Front housing of a robot's wrist. It holds the last reducer, which turns the tool.

Datum: the wrist body's front face, on the tool axis, positive towards the tool.
- Wrist body: spigot Ø56, 2 mm high; four M4 threads on a 54 mm square.
- Reducer, put in from the wrist side: flange Ø55, its front at 19, six M3 on Ø49 from 30°; body Ø42.5 ahead of it, output face at 40.
- Front ring: seats at 41, Ø68 outside, spigot Ø50 x 1.5, four M3 on Ø58 at 45°.

The space behind the reducer is full of gear grease, which must not leak at the joint with the wrist. When the wrist bends, the part swings between two cheeks 69 mm apart.

It hangs at the end of the arm, so every gram costs payload. Emergency stop: 88 N sideways at 55; peak torque 12 N m. 400 a year.

All the seats are coaxial, so I turn the part from 6061 bar in place of a casting; aluminium keeps the arm's end light. Only the flange needs milling, to a 66 mm square with R7 corners, which passes the cheeks with 1.5 mm each side.

The rear bore is Ø56 and 19 mm deep: it centres on the wrist's spigot and lets the reducer's flange in. The reducer's body is piloted in Ø42.5 ahead of it, and a Ø50 recess at the front takes the ring. Between Ø42.5 and the Ø66 outside there is room for both circles of M3 threads.

The rear face has a groove for a 59 x 1.5 O-ring, inside the four M4 screws, so the grease can't reach their holes. The stop load tips the joint with 88 N x 55 mm = 4.8 N m, about 45 N for each of two screws. A shallow groove runs round the barrel near the front.

The model, in FreeCAD:

```python
"""Nose."""

import math

import FreeCAD as App
import Part
from FreeCAD import Vector

LEAD_IN = 0.5
PITCH = {3: 0.5, 4: 0.7, 5: 0.8, 6: 1, 12: 1}
CLEAR = {3: 3.4, 4: 4.5, 5: 5.5, 6: 6.6}


def ring_of(count, across, first=0):
    """Evenly spaced points on a bolt circle."""
    turns = [math.radians(first + 360 * k / count) for k in range(count)]
    return [(across / 2 * math.cos(a), across / 2 * math.sin(a)) for a in turns]


J6_BODY, J6_SCREWS, J6_CIRCLE = 42.5, 6, 49
WRIST_PAD = (27, 35)
WRIST_SQUARE, WRIST_CORNER = 66, 7
NOSE_SCREWS = [(x, y) for x in (-27, 27) for y in (-27, 27)]
NOSE_D, NOSE_FLANGE, NOSE_END, NOSE_GROOVE, NOSE_BORE, J6_SEAT_X = 66, 8, 76, 72, 56, 54
RING_SCREWS = ring_of(4, 58, 45)
NOSE_O_RING = 59
RING_SPIGOT_D = 50
RING_SPIGOT = 1.5


def drilled(points, d, start, end):
    """Cylinders for holes entered at the height start and ending at the height end."""
    way = Vector(0, 0, 1 if end > start else -1)
    return [Part.makeCylinder(d / 2, abs(end - start), Vector(x, y, start), way) for x, y in points]


def tapped(points, d, start, end):
    """Threaded holes, each with its core drilled two pitches deeper."""
    deeper = math.copysign(2 * PITCH[d], end - start)
    return drilled(points, d, start, end) + drilled(points, d - PITCH[d], start, end + deeper)


def turned(profile):
    """A profile of (radius, place along the axis), revolved."""
    points = [Vector(r, 0, z) for r, z in profile]
    face = Part.Face(Part.makePolygon(points + points[:1]))
    return face.revolve(Vector(0, 0, 0), Vector(0, 0, 1), 360)


def tube(inside, outside, z0, z1):
    return turned([(inside / 2, z0), (outside / 2, z0), (outside / 2, z1), (inside / 2, z1)])


def wrist_square():
    """The rounded square, with a vertex in the middle of each side where the round nose touches it."""
    half = WRIST_SQUARE / 2
    flat = half - WRIST_CORNER
    middle = flat + WRIST_CORNER * math.cos(math.radians(45))
    quarter = [
        Part.LineSegment(Vector(half, 0, 0), Vector(half, flat, 0)).toShape(),
        Part.Arc(Vector(half, flat, 0), Vector(middle, middle, 0), Vector(flat, half, 0)).toShape(),
        Part.LineSegment(Vector(flat, half, 0), Vector(0, half, 0)).toShape(),
    ]
    edges = [e.rotated(Vector(0, 0, 0), Vector(0, 0, 1), 90 * k) for k in range(4) for e in quarter]
    return Part.Face(Part.Wire(edges))


O_RING_WIDTH = 2
O_RING_DEPTH = 1.15
NOSE_LENGTH, NOSE_SEAT, NOSE_GROOVE_SIZE = NOSE_END - WRIST_PAD[1], J6_SEAT_X - WRIST_PAD[1], (0.8, 0.5)

flange = wrist_square().extrude(Vector(0, 0, NOSE_FLANGE))
barrel = turned([
    (0, NOSE_FLANGE),
    (NOSE_D / 2, NOSE_FLANGE),
    (NOSE_D / 2, NOSE_LENGTH - LEAD_IN),
    (NOSE_D / 2 - LEAD_IN, NOSE_LENGTH),
    (0, NOSE_LENGTH),
])

# the bore, each outside corner chamfered
spigot_floor = NOSE_LENGTH - RING_SPIGOT - 0.5
bore = turned([
    (0, 0),
    (NOSE_BORE / 2 + LEAD_IN, 0),
    (NOSE_BORE / 2, LEAD_IN),
    (NOSE_BORE / 2, NOSE_SEAT),
    (J6_BODY / 2 + LEAD_IN, NOSE_SEAT),
    (J6_BODY / 2, NOSE_SEAT + LEAD_IN),
    (J6_BODY / 2, spigot_floor - LEAD_IN),
    (J6_BODY / 2 + LEAD_IN, spigot_floor),
    (RING_SPIGOT_D / 2, spigot_floor),
    (RING_SPIGOT_D / 2, NOSE_LENGTH - LEAD_IN),
    (RING_SPIGOT_D / 2 + LEAD_IN, NOSE_LENGTH),
    (0, NOSE_LENGTH),
])

part = flange.fuse(barrel).removeSplitter().cut(bore)

groove = NOSE_GROOVE - WRIST_PAD[1]
part = part.cut(tube(NOSE_D - 2 * NOSE_GROOVE_SIZE[1], NOSE_D + 2, groove, groove + NOSE_GROOVE_SIZE[0]))
part = part.cut(tube(NOSE_O_RING, NOSE_O_RING + 2 * O_RING_WIDTH, 0, O_RING_DEPTH))

# wrist screws, reducer, nose ring
holes = drilled(NOSE_SCREWS, CLEAR[4], 0, NOSE_FLANGE + 0.5)
holes += tapped(ring_of(J6_SCREWS, J6_CIRCLE, 180 / J6_SCREWS), 3, NOSE_SEAT, NOSE_SEAT + 7)
holes += tapped(RING_SCREWS, 3, NOSE_LENGTH, NOSE_LENGTH - 8)

result = part.cut(holes)
Part.show(result)
```
